A network card needs a metal housing that guides, holds and earths one SFP+ module. Sizes are in mm; the datum is the port's centreline at the board's front edge, on its upper face.

- Opening 14 x 8.95, length 48.8, mouth at y = -5.1 (SFF-8432).
- Module 13.55 x 8.55. Its rear stops 47.5 behind the mouth. A post under it, 2.65 wide and 0.65 deep, begins 2.5 behind the mouth.
- Plated holes: x = -7.125, y = 16.475 (1.05 diameter); x = 7.125, y = 11.475 and 21.475 (1.05); x = ±7.125, y = 29.275, 33.975 and 38.975 (0.95); y = 43.575, x = 0 and ±4.8 (0.95).
- The board is 1.57 thick, and cut away 8 wide and 3 deep under the mouth.
- A connector 11.2 wide and 5.4 high fills y = 33.7 to 41.1.
- Hold 90 N outward; once unlatched, push the module out.
- Let air through the top. No soldering.
- 40,000 a year.

Latch, ejector and earth contacts all have to spring, so I fold the whole housing from one blank of 0.25 mm phosphor bronze in a progressive die and nickel plate it.

The latch is a tongue 6 mm wide with a triangular window starting 2.35 mm behind the mouth. Beside the window 2.6 mm remains, so 90 N gives 138 MPa. The tongue rises 0.35 mm to follow the module. The entering post therefore pushes it down about 1 mm. The stress peaks just before the post drops in, at the window's front edge: 0.96 mm over 8.15 mm means 1.5 x 110,000 x 0.25 x 0.96/8.15² = 596 MPa. That calls for spring temper.

The floor hangs from the left wall. On the right its flap laps the wall outside and locks on two catches, which keep the seam shut. Along the pull they have 0.1 mm of play in their windows, and the floor gives only about 0.02 mm, so the left wall takes all 90 N. A slit at one leg parts the floor between the catches, which leaves the front piece to pass the pull on. Even its 10 mm between the tongue and that leg's opening would do alone: 6 x 90 x 7.1/(0.25 x 10²) = 153 MPa.

Twelve needle-eye legs, 0.2 mm over their holes, replace solder. Two springs at the rear are pressed back 1.8 mm by the module. Two side contacts earth it, and eleven 2 mm roof holes pass air.

The part in CadQuery (millimetres):

```python
"""Cage."""

import math
import cadquery as cq

CAGE_W, CAGE_H, CAGE_L, CAGE_T = 14, 8.95, 48.8, 0.25
CAGE_R, REAR_R = 0.5, 0.75  # twice the spring strip's thickness, and three times along its grain
CAGE_FRONT, CAGE_BOTTOM = -5.1, 0.25
CAGE_REAR, CAGE_TOP = CAGE_FRONT + CAGE_L, CAGE_BOTTOM + CAGE_H + 2 * CAGE_T
WALL_X, DATUM_Y = (CAGE_W + CAGE_T) / 2, CAGE_REAR - CAGE_T / 2
CAGE_BEND = CAGE_R + CAGE_T
FLOOR_END, CAGE_RELIEF, SIDE_END, REAR_NECK = 28, 0.3, 42, 12.4
SIDE_LEGS = [(DATUM_Y - back, 0.95) for back in (14.3, 9.6, 4.6)]  # y, hole
LEFT_LEGS = [(DATUM_Y - 27.1, 1.05)] + SIDE_LEGS
RIGHT_LEGS = [(DATUM_Y - back, 1.05) for back in (32.1, 22.1)] + SIDE_LEGS
REAR_LEGS = [(x, 0.95) for x in (-4.8, 0, 4.8)]
LEG_L, LEG_SHOULDER, LEG_EYE_Z, LEG_BEAM = 2.05, 1.6, -0.8, 0.24
LEG_TIGHT = 0.2  # the needle eye stands so much over its hole, and closes as it is pressed in
LEG_ROOM_W, LEG_ROOM_X, LEG_WINDOW_TOP = LEG_SHOULDER + 2 * CAGE_RELIEF, -4.1, 2.4  # openings of the floor and its flap round the legs
BEND_TOP = CAGE_BOTTOM + CAGE_BEND
FLAP_FRONT, FLAP_TOP, SEAM_Z, SEAM_GAP = 1.5, 4.2, 2, 0.05
LOCK_YS, LOCK_W, LOCK_ZS, LOCK_OUT = (6.5, 25.7), 1.6, (1.55, 3), 0.4
CONTACT_YS, CONTACT_Z, CONTACT_W, CONTACT_IN = (33.6, 36.4), 3, 1.2, 0.3
FOOT_X, FOOT_Y, FOOT_D = 5.05, 2.7, 0.8
ROOF_HOLE_D = 2
ROOF_HOLES = [(x, 38.5 - 4.6 * row) for row in range(7) for x in ((0,) if row % 2 else (-3.95, 3.95))]
REAR_SLOT, REAR_SLOT_Z = (3.2, 1.2), 6.6
TONGUE_W, LIP_Y, LIP_DROP = 6, -3.9, 0.7
TONGUE_ROOT = 5.4
TONGUE_RISE = 0.35
LATCH_Y, LATCH_W = CAGE_FRONT + 2.35, 3.4
LATCH_WINDOW = [(-LATCH_W / 2, LATCH_Y), (LATCH_W / 2, LATCH_Y), (0, LATCH_Y + LATCH_W)]
KICK_Y, KICK_BACK, KICK_KNEE, KICK_END = CAGE_FRONT + 45.7, CAGE_REAR - 0.65, 5.8, 0.6  # the kick-out springs give 1.8, and push with 13 N
KICK_TOP, KICK_TIP_W, KICK_SLIT = CAGE_TOP - CAGE_BEND - CAGE_RELIEF, 1.2, 1  # a slit lets the wall's end flex with them
ROOF_MID, FLOOR_MID = CAGE_TOP - CAGE_T / 2, CAGE_BOTTOM + CAGE_T / 2
CAGE_LINE = [(0, FLOOR_MID), (-WALL_X, FLOOR_MID, CAGE_R), (-WALL_X, ROOF_MID, CAGE_R), (WALL_X, ROOF_MID, CAGE_R), (WALL_X, BEND_TOP)]
MOUTH_LINE = [(0, FLOOR_MID), (WALL_X, FLOOR_MID, CAGE_R), (WALL_X, SEAM_Z)]
FLAP_LINE = [(0, FLOOR_MID), (WALL_X + CAGE_T, FLOOR_MID, CAGE_R), (WALL_X + CAGE_T, FLAP_TOP)]
LOCK_LINE = [(WALL_X, LOCK_ZS[0]), (WALL_X, LOCK_ZS[0] + 0.35, CAGE_R), (WALL_X + LOCK_OUT, LOCK_ZS[1] - 0.06)]
CONTACT_LINE = [(WALL_X, CONTACT_YS[0]), (WALL_X, CONTACT_YS[0] + 0.3, CAGE_R), (WALL_X - CONTACT_IN, CONTACT_YS[1])]
KICK_LINE = [(WALL_X, SIDE_END), (WALL_X, KICK_BACK, REAR_R), (KICK_KNEE, KICK_BACK, REAR_R), (KICK_END, KICK_Y + CAGE_T / 2)]
REAR_LINE = [(SIDE_END, ROOF_MID), (DATUM_Y, ROOF_MID, REAR_R), (DATUM_Y, CAGE_BOTTOM)]
TONGUE_LINE = [(TONGUE_ROOT, FLOOR_MID), (TONGUE_ROOT - 0.3, FLOOR_MID, CAGE_R), (LIP_Y, FLOOR_MID + TONGUE_RISE, CAGE_R),
               (CAGE_FRONT + 0.1, FLOOR_MID + TONGUE_RISE - LIP_DROP)]


def bent(plane, line, t):
    """Sheet of thickness t seen edge-on."""
    points = [cq.Vector(*p[:2]) for p in line]
    runs = [(b - a).normalized() for a, b in zip(points, points[1:])]
    sides = []
    for s in (t / 2, -t / 2):
        side = []
        for p, before, after in zip(line, runs[:1] + runs, runs + runs[-1:]):
            shift = (before + after) * (s / (1 + before.dot(after)))
            corner = (p[0] - shift.y, p[1] + shift.x)
            if len(p) == 3:  # the outside of a bend has the larger radius
                corner += (p[2] if s * before.cross(after).z > 0 else p[2] + t,)
            side.append(corner)
        sides.append(side)
    return rounded(plane, sides[0] + sides[1][::-1])


def rounded(plane, corners):
    """A closed outline; a third number rounds that corner."""
    points = [cq.Vector(*p[:2]) for p in corners]
    outline = plane
    for i, (corner, point) in enumerate(zip(corners, points)):
        back = (points[i - 1] - point).normalized()
        ahead = (points[(i + 1) % len(points)] - point).normalized()
        radius = corner[2] if len(corner) == 3 else 0
        half = back.getAngle(ahead) / 2
        start = point + back * (radius / math.tan(half))
        outline = outline.lineTo(start.x, start.y) if i else outline.moveTo(start.x, start.y)
        if radius:
            middle = point + (back + ahead).normalized() * (radius / math.sin(half) - radius)
            end = point + ahead * (radius / math.tan(half))
            outline = outline.threePointArc((middle.x, middle.y), (end.x, end.y))
    return outline.close()


def across(y):
    """An upright plane at depth y; its normal points to the front."""
    return cq.Workplane("XZ", origin=(0, y, 0))


def block(xs, ys, zs):
    middle = (sum(xs) / 2, sum(ys) / 2, sum(zs) / 2)
    return cq.Workplane(origin=middle).box(*(abs(b - a) for a, b in (xs, ys, zs)))


def spread(middle, width):
    return middle - width / 2, middle + width / 2


def leg(at, hole):
    """Outline of a press-fit leg and of its eye, along the wall and up; its corners bear on the plated hole."""
    half = round(math.sqrt((hole + LEG_TIGHT) ** 2 - CAGE_T ** 2) / 2, 2)
    side = [(LEG_SHOULDER / 2, BEND_TOP + CAGE_RELIEF), (LEG_SHOULDER / 2, 0), (half - 0.2, 0), (half, LEG_EYE_Z + 0.15), (half, LEG_EYE_Z - 0.15), (0.15, -LEG_L)]
    eye = [(0, LEG_EYE_Z + 0.9, 0.11), (LEG_BEAM - half, LEG_EYE_Z, 0.5), (0, LEG_EYE_Z - 0.9, 0.11), (half - LEG_BEAM, LEG_EYE_Z, 0.5)]
    return [(at - u, z) for u, z in side] + [(at + u, z) for u, z in side[::-1]], [(at + u, z, r) for u, z, r in eye]


inner, outer, beyond, leg_y = CAGE_W / 2, CAGE_W / 2 + CAGE_T, CAGE_W, LEFT_LEGS[0][0]
low, mouth = (0, BEND_TOP + CAGE_RELIEF), FLAP_FRONT - CAGE_RELIEF

# right half: it butts the wall at the mouth, and laps it from there on
floor = bent(across(FLAP_FRONT), MOUTH_LINE, CAGE_T).extrude(FLAP_FRONT - CAGE_FRONT)
floor = floor.union(bent(across(FLOOR_END), FLAP_LINE, CAGE_T).extrude(FLOOR_END - FLAP_FRONT))
floor = floor.cut(block((outer - CAGE_BEND - CAGE_RELIEF, beyond), (mouth, FLAP_FRONT), (0, FLAP_TOP)))
floor = floor.cut(block((0, beyond), spread(leg_y, CAGE_RELIEF), (0, FLAP_TOP)))
for y, _ in RIGHT_LEGS[:2]:
    floor = floor.cut(block((outer - CAGE_BEND, beyond), spread(y, LEG_SHOULDER + 0.2), (0, LEG_WINDOW_TOP)))
for y in LOCK_YS:
    floor = floor.cut(block((inner, beyond), spread(y, LOCK_W + 0.2), LOCK_ZS))

# kick-out spring: it tapers to pass over the receptacle, and laps the rear corner
springs = bent(cq.Workplane(origin=(0, 0, CAGE_BOTTOM)), KICK_LINE, CAGE_T).extrude(KICK_TOP - CAGE_BOTTOM)
springs = springs.cut(
    across(CAGE_REAR)
    .polyline([(KICK_KNEE - CAGE_RELIEF, CAGE_BOTTOM), (KICK_END, KICK_TOP - KICK_TIP_W), (0, KICK_TOP - KICK_TIP_W), (0, CAGE_BOTTOM)])
    .close()
    .extrude(CAGE_REAR - KICK_Y)
)
# earths the module's shell
contact = bent(cq.Workplane(origin=(0, 0, CONTACT_Z)), CONTACT_LINE, CAGE_T).extrude(CONTACT_W / 2, both=True)
springs = springs.union(contact)
springs = springs.union(springs.mirror("YZ"))

cage = bent(across(SIDE_END), CAGE_LINE, CAGE_T).extrude(SIDE_END - CAGE_FRONT)
cage = cage.cut(block((-outer, 0), (FLOOR_END, SIDE_END), low))  # open over the receptacle
cage = cage.cut(block((-outer, LEG_ROOM_X), spread(leg_y, LEG_ROOM_W), low))  # a leg is cut from the floor, which is parted there
cage = cage.cut(block((-outer, 0), spread(leg_y, CAGE_RELIEF), low))
cage = cage.cut(block((inner, outer), (CAGE_FRONT, mouth), (0, SEAM_Z + SEAM_GAP)))
for s in (-1, 1):
    cage = cage.union(block((s * inner, s * outer), (FLOOR_END + CAGE_RELIEF, SIDE_END), (CAGE_BOTTOM, CAGE_BOTTOM + low[1])))
for s in (-1, 1):
    cage = cage.cut(block((s * inner, s * outer), (CONTACT_YS[0], CONTACT_YS[1] + CAGE_RELIEF), spread(CONTACT_Z, CONTACT_W + 2 * CAGE_RELIEF)))
    cage = cage.cut(block((s * inner, s * outer), (SIDE_END - KICK_SLIT, SIDE_END), (KICK_TOP, KICK_TOP + CAGE_RELIEF)))
for y in LOCK_YS:  # lanced catches lock the seam in the flap's windows
    cage = cage.cut(block((inner, outer), spread(y, LOCK_W + 2 * CAGE_RELIEF), (LOCK_ZS[0], LOCK_ZS[1] + CAGE_RELIEF)))
    cage = cage.union(bent(across(y), LOCK_LINE, CAGE_T).extrude(LOCK_W / 2, both=True))
cage = cage.union(floor).union(springs)

# rear wall
cage = cage.union(bent(cq.Workplane("YZ"), REAR_LINE, CAGE_T).extrude(REAR_NECK / 2, both=True))
cage = cage.union(block((-outer, outer), (CAGE_REAR - CAGE_T, CAGE_REAR), (CAGE_BOTTOM, KICK_TOP)))
cage = cage.cut(across(DATUM_Y).center(0, REAR_SLOT_Z).slot2D(*REAR_SLOT).extrude(CAGE_T / 2, both=True))

left_wall, right_wall = (cq.Workplane("YZ", origin=(x, 0, 0)) for x in (-WALL_X, WALL_X))
for wall, legs in ((left_wall, LEFT_LEGS), (right_wall, RIGHT_LEGS), (across(DATUM_Y), REAR_LEGS)):
    for place in legs:
        outline, eye = leg(*place)
        wall = rounded(rounded(wall, outline), eye)
    cage = cage.union(wall.extrude(CAGE_T / 2, both=True))

# dimples stand the mouth on the board
feet = (
    cq.Workplane()
    .pushPoints([(-FOOT_X, FOOT_Y), (FOOT_X, FOOT_Y)])
    .eachpoint(cq.Solid.makeCone(FOOT_D / 2, FOOT_D / 2 + CAGE_BOTTOM, CAGE_BOTTOM))
)
cage = cage.union(feet).cut(feet.translate((0, 0, CAGE_T)))

# latch tongue with its lead-in lip
cage = cage.cut(block(spread(0, TONGUE_W + 2 * CAGE_RELIEF), (CAGE_FRONT, TONGUE_ROOT), low))
cage = cage.union(bent(cq.Workplane("YZ"), TONGUE_LINE, CAGE_T).extrude(TONGUE_W / 2, both=True))
cage = cage.cut(rounded(cq.Workplane(), [(x, y, 0.2) for x, y in LATCH_WINDOW]).extrude(2))

cage = cage.cut(cq.Workplane(origin=(0, 0, CAGE_TOP)).pushPoints(ROOF_HOLES).circle(ROOF_HOLE_D / 2).extrude(-CAGE_T))

result = cage
```
